Under the deck of a rope-borne robot hangs a folded channel that carries the tool; it must come off the deck as a unit, and this part is its upper end. With x forward from the robot's turning axis, the channel is 3 mm aluminium sheet, 240 mm wide outside, with its front at x = 295 and its sides running back to x = 129. The 12 mm deck has six M8 threads at x = 175, 228 and 281, y = ±132. Cables pass through a deck opening 92 long and 170 wide, centred on x = 226. Setting the robot down pushes up with 2.1 kN and twists the joint fore and aft with 230 N m. On the rope, channel and tool hang from the joint, and a data line pulls them down with 300 N at x = -430. Make 30 a year.

When the robot is set down, the upward push goes straight into the deck, so the screws see only the twist. Over rows 106 mm apart, 230 N m is about 1.1 kN on each of two M8 screws.

On the rope they carry more. The data line pulls 658 mm behind the middle row, which makes 197 N m; 500 N allowed for channel and tool, 150 mm behind that row, add 75 N m. Together that is 1.3 kN on each of two screws, and the 800 N of pull, shared by six, adds 0.13 kN. A stainless M8 of class 70 yields at about 16 kN, so 1.4 kN is no strain.

A 6 mm plate of 6061 is enough, laser-cut and welded round the channel's top. It reaches 10 mm ahead of the channel and 9 mm behind it, which leaves a ledge for the weld. At 288 mm wide it carries the screws outside the channel, where a key reaches them from below. Their centres lie 12 mm from the channel's sides, so a 13 mm head clears the sheet by 5.5 mm.

The window repeats the deck's opening, with 12 mm corners, so that cables meet no second edge. Holes of 9 mm let the screws find the deck's threads after welding. All features are flat and come off the laser in one cut.

The part in FreeCAD (millimetres):

```python
"""Spine flange."""

import FreeCAD as App
import Part
from FreeCAD import Vector

BOTH = (-1, 1)
CLEAR = {3: 3.4, 4: 4.5, 5: 5.5, 6: 6.6, 8: 9, 10: 11}
FLOOR_WINDOWS = [((-132, -55), 56, 130), ((226, 0), 92, 170)]
RACK_Y = 140
SPINE_FLANGE_T = 6
SPINE_FLANGE_X = (120, 305)
SPINE_BOLTS = [(x, s * 132) for x in (175, 228, 281) for s in BOTH]


def rounded_box(centre, w, h, r, z0, z1):
    """Box centred in x and y, with its upright edges rounded."""
    x, y = centre
    box = Part.makeBox(w, h, z1 - z0, Vector(x - w / 2, y - h / 2, z0))
    upright = [e for e in box.Edges if e.BoundBox.ZLength > (z1 - z0) / 2]
    return box.makeFillet(r, upright)


def punch(d, points):
    """Cutters for round holes through the flange."""
    return [Part.makeCylinder(d / 2, SPINE_FLANGE_T + 2, Vector(x, y, -1))
            for x, y in points]


def window(centre, w, h, r=12):
    return rounded_box(centre, w, h, r, -1, SPINE_FLANGE_T + 1)


x0, x1 = SPINE_FLANGE_X
flange = rounded_box(((x0 + x1) / 2, 0), x1 - x0, 2 * RACK_Y + 8, 10, 0, SPINE_FLANGE_T)
flange = flange.cut([window(*FLOOR_WINDOWS[1])] + punch(CLEAR[8], SPINE_BOLTS))

result = flange
Part.show(result)
```
